Two of these parts, one on each side, carry the hinge block of a rover's rear axle between two horizontal decks whose inner faces are 52 mm apart. From the pivot's centre, midway between the decks: an 8 mm shoulder screw with a 12 mm long shoulder passes through the part; an M6 clamp screw, 27 mm from the pivot, must be able to stand anywhere from level rearward to 30° below; and M4 screws come through both decks 63 and 15 mm ahead, 6 mm outward of the block's side. The decks end 15 mm behind the pivot, but the part may reach 45 mm behind it. Clamped, each part holds 33 N m about the pivot, and each upper rear M4 screw pulls with up to 550 N. Dry sand gets everywhere. Two are needed a year.

This part is both a spacer between the decks and a clamped hinge plate. I mill it from aluminium 6061-T6 plate and drill the edge holes in a jig.

It is 52 mm high, to fill the gap, and 11.8 mm thick. The 12 mm shoulder therefore stays free by 0.2 mm, and the clamp screw does the holding. The pivot hole is reamed to 8.03 mm.

An arc slot, 6.6 mm wide at 27 mm radius, runs from level to 30° down, so its ends are the hinge's stops. The 33 N m need 33 / 0.027 = 1.2 kN of friction there; an M6 screw at 9 kN gives 1.35 kN at a coefficient of 0.15. The rear ear runs on round the slot, leaving over 7 mm of metal behind its level end.

Four M4 threads, 13 mm deep, take the deck screws. Between the two rows a 34 x 38 mm window saves about 40 g.

The part in build123d (millimetres):

```python
"""Hinge cheek. Lies flat with the pivot at the origin: x runs to the tail, y is up."""

from collections import namedtuple
from build123d import *

HINGE_Y = 443
DROP = 30
PITCH = {2.5: 0.45, 3: 0.5, 4: 0.7, 5: 0.8, 6: 1.0}
CLEAR = {2.5: 2.9, 3: 3.4, 4: 4.5, 5: 5.5, 6: 6.6}
GAP = 52
TAIL_Y = 458
CHEEK_T = 11.8
CHEEK_POSTS = (380, 428)
CHEEK_EAR = 37
PIVOT_D = 8
LOCK_R = 27
DOWN = (0, 0, -1)
ON = (Align.CENTER, Align.CENTER, Align.MIN)
Holes = namedtuple("Holes", "kind d depth way spots sink fine", defaults=[0, 0])  # kind: through, flat, blind, pointed, tap, tap through, ream, ream through; sink: diameter of a countersink; fine: pitch of a fine thread


def pitch_of(holes):
    return holes.fine or PITCH[holes.d]


def pilot_of(holes):
    """Diameter and depth of the drill that goes before a tap or reamer."""
    if holes.kind.startswith("tap"):
        return round(holes.d - pitch_of(holes), 2), holes.depth + 3 * pitch_of(holes)
    return round(holes.d - 0.2, 1), holes.depth + 1


def drill(*tables):
    """Cuts tables of holes into the part that is being built."""
    for holes in tables:
        with Locations(*[Plane(spot, z_dir=holes.way) for spot in holes.spots]):
            Cylinder(holes.d / 2, holes.depth, align=ON, mode=Mode.SUBTRACT)
            if holes.kind in ("tap", "ream"):
                d, depth = pilot_of(holes)
                Cylinder(d / 2, depth, align=ON, mode=Mode.SUBTRACT)
            if holes.sink:
                Cone(holes.sink / 2, 0, holes.sink / 2, align=ON, mode=Mode.SUBTRACT)
            if holes.kind == "pointed":
                with Locations((0, 0, holes.depth)):
                    Cone(holes.d / 2, 0, 0.3 * holes.d, align=ON, mode=Mode.SUBTRACT)


def rounded(points):
    """A polygon of (x, y, corner radius)."""
    with BuildSketch() as shape:
        with BuildLine():
            Polyline(*[p[:2] for p in points], close=True)
        make_face()
        for x, y, r in points:
            if r:
                fillet(shape.vertices().sort_by_distance((x, y, 0))[0], r)
    return shape.sketch


CHEEK_FACE_HOLES = [Holes("ream through", PIVOT_D + 0.03, CHEEK_T, DOWN, [(0, 0, CHEEK_T)])]
CHEEK_EDGE_HOLES = [Holes("tap", 4, 13, (0, -s, 0), [(y - HINGE_Y, s * GAP / 2, CHEEK_T / 2) for y in CHEEK_POSTS]) for s in (-1, 1)]

front, h, tail = CHEEK_POSTS[0] - HINGE_Y - 7, GAP / 2, TAIL_Y - HINGE_Y
with BuildPart() as cheek:
    with BuildSketch():
        add(rounded([(front, -h, 0), (CHEEK_EAR - 4, -h, 8), (CHEEK_EAR + 2, 6, 14), (tail, h, 6), (front, h, 0)]))
        with Locations((sum(CHEEK_POSTS) / 2 - HINGE_Y, 0)):
            RectangleRounded(CHEEK_POSTS[1] - CHEEK_POSTS[0] - 14, GAP - 14, 6, mode=Mode.SUBTRACT)
        SlotArc(CenterArc((0, 0), LOCK_R, -DROP, DROP), CLEAR[6], mode=Mode.SUBTRACT)
    extrude(amount=CHEEK_T)
    drill(*CHEEK_FACE_HOLES, *CHEEK_EDGE_HOLES)

result = cheek.part
```
